A roaming robot has a tall plastic skirt that hangs from its waist. Its hem must stay centred over the base plate, yet be free to grow. Design the pin that guides it; six a machine, 900 a year.

- Stands on a 4 mm steel plate with a 6.6 mm hole, reached from below with an M6 x 16 screw.
- The hem's floor is 4 mm thick, with its underside 9 mm above the plate. It sinks up to 7 mm in damp air.
- The hem has radial slots, 12.5 mm wide and 18 mm long.
- The skirt is lowered from above, and the fitter can't see the pins.
- Knocks of 200 N sideways at the hem.
- Indoors, wiped with a damp cloth.

The pin only has to guide, so it is a plain 12 mm round, which leaves 0.25 mm each side in the slot. Aluminium bar turns quickly and doesn't rust where the hem rubs off any coating.

It is 30 mm long. The hem's underside lies 9 mm above the plate, so the hem finds the pins 21 mm before the skirt is home. A 3 mm chamfer on the top leads it on.

The lower end has a blind M6 thread 16 mm deep; the screw uses 12 mm of it. A 200 N knock acts about 11 mm up and makes 2.2 N m. The section round the thread has a modulus of about 160 mm³, so the stress is 14 MPa, and a thinner pin would gain nothing.

The model, in CadQuery:

```python
"""Hem pin."""

import cadquery as cq

HEM_PIN = (12, 30, 3)


def turned(*profile):
    """A solid of revolution about z through (radius, z) corners."""
    return cq.Workplane("XZ").polyline(profile).close().revolve(360, (0, 0, 0), (0, 1, 0))


TAPPED_DEPTH = {3: 7.5, 4: 12, 5: 14, 6: 16, 8: 20}


def blind_thread(size, depth):
    """A tapped hole, up from z = 0, with the drill's run-out and point above it."""
    pitch = {3: .5, 4: .7, 5: .8, 6: 1, 8: 1.25}[size]
    core, floor = round(size - pitch + .01, 1) / 2, depth + 3 * pitch
    return turned((0, 0), (0, floor + .6 * core), (core, floor), (core, depth), (size / 2, depth), (size / 2, 0))


d, length, lead = HEM_PIN
result = (
    cq.Workplane("XY")
    .circle(d / 2)
    .extrude(length)
    .faces(">Z")
    .edges()
    .chamfer(lead)
    .cut(blind_thread(6, TAPPED_DEPTH[6]))
)
```
